A mobile robot's welded chassis needs a wall at each end, 200 a year, and one drawing should serve both ends. Sizes are from the robot's mid-plane and the ground: the wall stands on a floor at 39.8 mm, under a ring at 365.6 mm, between side walls 1,017.3 mm apart. At the rear a 46 kg battery, 416 mm wide and reaching 187 mm high, slides through it and is held by M6 screws at ±233 mm, 65 and 125 mm high; skirts take M5 screws at ±295 and ±335 mm, 168 mm high; a charging contact takes M8 bolts at ±80 mm, 262 mm high; and a contactor takes M4 screws 258 and 382 mm left of the middle, seen from outside, 255 mm high. Bundles of leads must pass through above the battery, on both sides of the middle. At the front a 19 mm socket wrench must also reach the hexagons on the ends of the lift's two ball screws, at ±168 mm, 254 mm high, to lower a dead lift by hand.

The wall closes a box and holds threads, so flat S355 plate does it: 6.35 mm, laser-cut, welded in, then tapped and powder-coated with the chassis. That thickness gives the M6 battery screws a full diameter of thread.

The hatch is 428 mm wide and open at the floor, so the battery has 6 mm free on each side. It ends at 190 mm, 3 mm above the battery's highest point. Two windows of 120 × 110 mm pass the leads at ±170 mm, and at the front the wrench too, 24 mm above their lower edges. They leave 40 mm of plate above the hatch and 26 mm below the ring, and their 25 mm corner radii suit an edge liner.

Every hole is in both walls. The front one leaves some unused, which costs less than keeping two drawings apart.

The part in OpenSCAD (millimetres):

```openscad
/* End wall. Its own y is the height above the ground. The battery slides through the hatch. */

$fn = 96;

PLATE_5 = 4.76;
PLATE_6 = 6.35;
CLEAR_8 = 9;  // clearance hole
SEAM_X = 315;
SHELL = 3;
TOP_Z = 375;
SEAM_SCREW = 20;
SLOT_SCREW_Z = 168;
CHARGE_X = 80;
CHARGE_Z = 262;
FLOOR_Z = 35;
WALL_X = 515;
FLOOR_TOP = FLOOR_Z + PLATE_5;
RING_Z = TOP_Z - SHELL - PLATE_6;
INSIDE_X = WALL_X - PLATE_6;
HATCH_W = 428;
HATCH_Z = 190;
WINDOW_X = 170;
WINDOW_Z = 285;
WINDOW = [120, 110, 25];  // width, height, corner radius
BATTERY_SCREWS = [for (x = [-233, 233], z = [65, 125]) [x, z]];
UNIT_EAR = 7;  // from a unit's end to its screw
CHARGE_UNIT = [62, 110, 50];
CHARGE_UNIT_AT = [320, 255];  // on the rear wall
PAIR = [1, -1];
CHARGE_UNIT_SCREWS = [for (s = PAIR) [CHARGE_UNIT_AT[0] + s * (CHARGE_UNIT[1] / 2 + UNIT_EAR), CHARGE_UNIT_AT[1]]];
SEAM_SCREWS_X = [for (s = PAIR, k = PAIR) s * SEAM_X + k * SEAM_SCREW];

module rounded_rectangle(w, h, r) {
    offset(r = r)
        square([w - 2 * r, h - 2 * r], center = true);
}

module holes(points, d) {
    for (p = points)
        translate(p)
            circle(d = d);
}

linear_extrude(PLATE_6)
    difference() {
        translate([-INSIDE_X, FLOOR_TOP])
            square([2 * INSIDE_X, RING_Z - FLOOR_TOP]);
        rounded_rectangle(HATCH_W, 2 * HATCH_Z, 8);
        for (s = PAIR)
            translate([s * WINDOW_X, WINDOW_Z])
                rounded_rectangle(WINDOW[0], WINDOW[1], WINDOW[2]);
        holes([for (x = SEAM_SCREWS_X) [x, SLOT_SCREW_Z]], 5);
        holes(BATTERY_SCREWS, 6);
        holes([for (p = CHARGE_UNIT_SCREWS) [-p[0], p[1]]], 4);
        holes([for (s = PAIR) [s * CHARGE_X, CHARGE_Z]], CLEAR_8);
    }
```
